This is the floor of a delivery robot's cabinet, on which frame, doors and lower cargo bay stand, about 32 kg laden; 2,000 a year. From the robot's upright axis, with y to the rear, it meets three channels below, each 170 mm long and centred between its two screws (M6 at (±164, ±68) and (±68, 172)), corner posts (M5 at (±197, ±144)), door rails (M5 at x ±168, y −122 and −150), a cargo box (M4 at x ±105, y −150 and 100), tabs 30 × 3 mm at (±146.5, −86), side-panel hooks 24 × 2.5 mm at (±197, ±90) and cable bushings of 30 mm at (±169, 144). A moulded collar, 420 × 450 mm outside with 70 mm corners, hangs from it by 3.5 mm screws at (±168, ±183) and shrinks or grows by its own measure, and a removable back panel needs M4 threads at x ±100, 23 mm above the floor's top, on an upright face at y 204.

Nearly everything here is a hole in one plane, so a laser-cut plate does it, with a single bend at the rear. I choose 3 mm 5052 aluminium: it bends well and weighs a third of steel.

The rear edge folds up into a flange 230 mm wide, with an inside radius of 4 mm, that gives the back panel its upright face. Press nuts in the flange and under the cargo box make both removable from one side.

The collar's screws pass through slots that point at the plate's middle, so the moulding stays centred as its size changes. Hooks and tabs drop into plain windows with a few tenths of play across their thickness.

A front post stands about 68 mm beyond the end of its channel. A quarter of the load, 80 N, makes 5.4 N m there. Taken on a strip 100 mm wide, that is 36 MPa.

CAD program (build123d, mm):

```python
"""Floor plate."""

import math
from build123d import *

WIDTH, DEPTH, CORNER = 420, 450, 70
END = DEPTH / 2
PLATE = 3
ALU_BEND = 4
CLEAR = {3: 3.4, 4: 4.5, 5: 5.5, 6: 6.6}  # ISO 273 medium clearance holes
NUT_HOLE = {4: 5.4, 5: 6.4, 6: 8.7}
SILL_W = 21
POST = 20
POST_X = 197
POST_Y = 144
SUPPORT_BOLT = 68
REAR_Y, REAR_SCREW_X, REAR_SCREW_IN = END - SILL_W, 100, 23
HOOK_X = 196
HOOK_Y = 90
HOOK_W = 24
HOOK_T = 2.5
BUSHING_D = 30
TRUNK_X = 169
RAIL_X = 168
RAIL_Y = -136
RAIL_PORT = 14
BELT_Y = -86
UPRIGHT_X = 145
UPRIGHT_TAB = 30


def pair(x, y):
    return [(x, y), (-x, y)]


def four(x, y):
    return pair(x, -y) + pair(x, y)


COLLAR_SCREWS = four(168, 183)
POSTS, RAIL_SCREWS = four(POST_X, POST_Y), pair(RAIL_X, RAIL_Y - RAIL_PORT) + pair(RAIL_X, RAIL_Y + RAIL_PORT)
LINER_SCREWS = pair(105, -150) + pair(105, 100)
TRUNK_HOLES = pair(TRUNK_X, POST_Y)
SUPPORTS = [Pos(164, 0) * Rot(0, 0, -90), Pos(-164, 0) * Rot(0, 0, 90), Pos(0, 172)]
SUPPORT_SCREWS = [tuple((place * Pos(x, 0)).position)[:2] for place in SUPPORTS for x in (-SUPPORT_BOLT, SUPPORT_BOLT)]
BACK = (0, 1, 0)
CUT = Mode.SUBTRACT


def rod(d, z0, z1, at=((0, 0),), mode=Mode.ADD):
    with Locations(*[(x, y, (z0 + z1) / 2) for x, y in at]):
        Cylinder(d / 2, abs(z1 - z0), mode=mode)


def holes(d, at):
    with Locations(*at):
        Circle(d / 2, mode=CUT)


def windows(width, length, radius, at):
    with Locations(*at):
        RectangleRounded(width, length, radius, mode=CUT)


def radial_slots(length, width, at):
    """Slots toward the middle: the moulding that is screwed through them stays centred as it shrinks or grows."""
    for x, y in at:
        with Locations((x, y)):
            SlotOverall(length, width, rotation=math.degrees(math.atan2(y, x)), mode=CUT)


def flange(at, out, rise, width, height, t, radius=None):
    """A right-angle bend and its leg. It starts at `at`, on the face inside the bend; the leg ends `height` from that face."""
    r = radius or t
    with BuildSketch(Plane(at, x_dir=out, z_dir=Vector(out).cross(Vector(rise)))) as section:
        with Locations((0, r)):
            Circle(r + t)
            Circle(r, mode=CUT)
            Rectangle(2 * (r + t), 2 * (r + t), align=(Align.MIN, Align.MAX), mode=Mode.INTERSECT)
        with Locations((r, r)):
            Rectangle(t, height - r, align=Align.MIN)
    extrude(section.sketch, width / 2, both=True)


def rounded(width, length, radius):
    with BuildSketch() as outline:
        RectangleRounded(width, length, radius)
    return outline.sketch


def plan(inset=0):
    """The body's outline in plan."""
    return rounded(WIDTH - 2 * inset, DEPTH - 2 * inset, CORNER - inset)


AHEAD = Rot(90, 0, 0)  # sketch x and y are the robot's x and z; depth runs to the front


def floor_plan(grow=0.0):
    """The plate's outline."""
    with BuildSketch() as outline:
        add(plan(SILL_W - grow))
        RectangleRounded(WIDTH - 9 + 2 * grow, 2 * POST_Y + POST + 2 * grow, 2 + grow)
    return outline.sketch


def cabinet_plate():
    """The outline, with room for the rear flange and the holes of posts, rails and cable bushings."""
    with BuildSketch() as blank:
        add(floor_plan())
        with Locations((0, REAR_Y - PLATE - ALU_BEND)):
            Rectangle(2 * REAR_SCREW_X + 40, 20, align=(Align.CENTER, Align.MIN), mode=CUT)
        holes(CLEAR[5], POSTS + RAIL_SCREWS)
        holes(BUSHING_D, TRUNK_HOLES)
    return blank.sketch


def rear_flange(z, way):
    flange((0, REAR_Y - PLATE - ALU_BEND, z), BACK, (0, 0, way), 2 * REAR_SCREW_X + 30, REAR_SCREW_IN + 11, PLATE, ALU_BEND)
    with Locations(AHEAD):
        rod(NUT_HOLE[4], -REAR_Y, PLATE - REAR_Y, pair(REAR_SCREW_X, z + way * REAR_SCREW_IN), CUT)


with BuildPart() as floor:
    with BuildSketch():
        add(cabinet_plate())
        holes(CLEAR[6], SUPPORT_SCREWS)
        holes(NUT_HOLE[4], LINER_SCREWS)
        radial_slots(6.5, 4.2, COLLAR_SCREWS)
        windows(HOOK_T + 0.6, HOOK_W + 2, 0.5, four(HOOK_X + HOOK_T / 2, HOOK_Y))
        windows(PLATE + 0.3, UPRIGHT_TAB + 1, 0.5, pair(UPRIGHT_X + PLATE / 2, BELT_Y))
    extrude(amount=PLATE)
    rear_flange(PLATE, 1)

result = floor.part
```
